This comb forms one row of 36 sample pockets, each 1.5 mm thick, across a gel 200 mm wide. It hangs in a casting tray whose sides are 200 mm apart inside and 219 mm outside; slots 3.3 mm wide in both sides have their bottoms 16 mm above the tray's floor and are open at the top, 28.5 mm up. The pockets must end 0.5 to 1.5 mm above the floor. A stiffening channel, 3.1 mm wide and 9.4 mm deep inside, is bonded over the top edge between the tray's sides. Agarose is poured round the comb at 60 °C, and once it has set the comb is drawn straight up against light suction, under 3 N. The yearly quantity is 400.

Thirty-six teeth in 200 mm are narrow, so toughness picks the material: polycarbonate, routed from 3 mm sheet. The full thickness fills the slots with 0.3 mm of play and fits the channel. The lowest 13 mm is thinned to 1.5 mm from one face, which sets the pocket's thickness.

The teeth stand at 198 / 36 = 5.5 mm pitch. Gaps of 2 mm leave teeth 3.5 mm wide, and suit a cutter that is not too frail. The gaps are 12 mm deep with round roots. The outer teeth end 2 mm short of the tray's sides, so the end pockets have a wall of gel.

Ears as wide as the tray, 219 mm, rest on the slot bottoms. Their undersides are 15 mm above the tips, which leaves 16 - 15 = 1 mm of gel under each pocket. Corners at the ears are rounded to 2 mm.

The part in build123d (millimetres):

```python
"""Comb 36."""

from build123d import *

SHEET = 9.5
GEL_W = 200
TRAY_W = GEL_W + 2 * SHEET
SIDE_H = 28.5
SLOT_DEPTH = 12.5
BLADE_T, BLADE_H, EAR_R = 3, 27, 2
TOOTH_T, TOOTH_L, TOOTH_GAP, TEETH_SPAN, TOOTH_CLEAR = 1.5, 12, 2, 198, 1
THINNED = TOOTH_L + 1
EAR_Y = SIDE_H - SLOT_DEPTH - TOOTH_CLEAR
LOW = (Align.CENTER, Align.MIN)


def tooth_gaps(teeth):
    return [TEETH_SPAN * (i / teeth - 0.5) for i in range(1, teeth)]


def comb_blank():
    """Outline of a comb before its teeth are parted: the tips lie on y = 0."""
    with BuildSketch() as blank:
        with Locations((0, EAR_Y)):
            Rectangle(TRAY_W, BLADE_H - EAR_Y, align=LOW)
        fillet(blank.vertices().group_by(Axis.Y)[-1], EAR_R)
        Rectangle(TEETH_SPAN - TOOTH_GAP, EAR_Y, align=LOW)
        fillet([v for v in blank.vertices() if abs(v.Y - EAR_Y) < 0.01 and abs(v.X) < GEL_W / 2], EAR_R)
    return blank.sketch


teeth = 36

with BuildPart() as blade:
    extrude(comb_blank(), BLADE_T)
    with Locations((0, 0, TOOTH_T)):
        Box(TRAY_W, THINNED, BLADE_T, align=(*LOW, Align.MIN), mode=Mode.SUBTRACT)
    with BuildSketch():
        with Locations(*[(x, 0) for x in tooth_gaps(teeth)]):
            SlotOverall(2 * TOOTH_L, TOOTH_GAP, rotation=90)
    extrude(amount=BLADE_T, mode=Mode.SUBTRACT)

result = blade.part
```
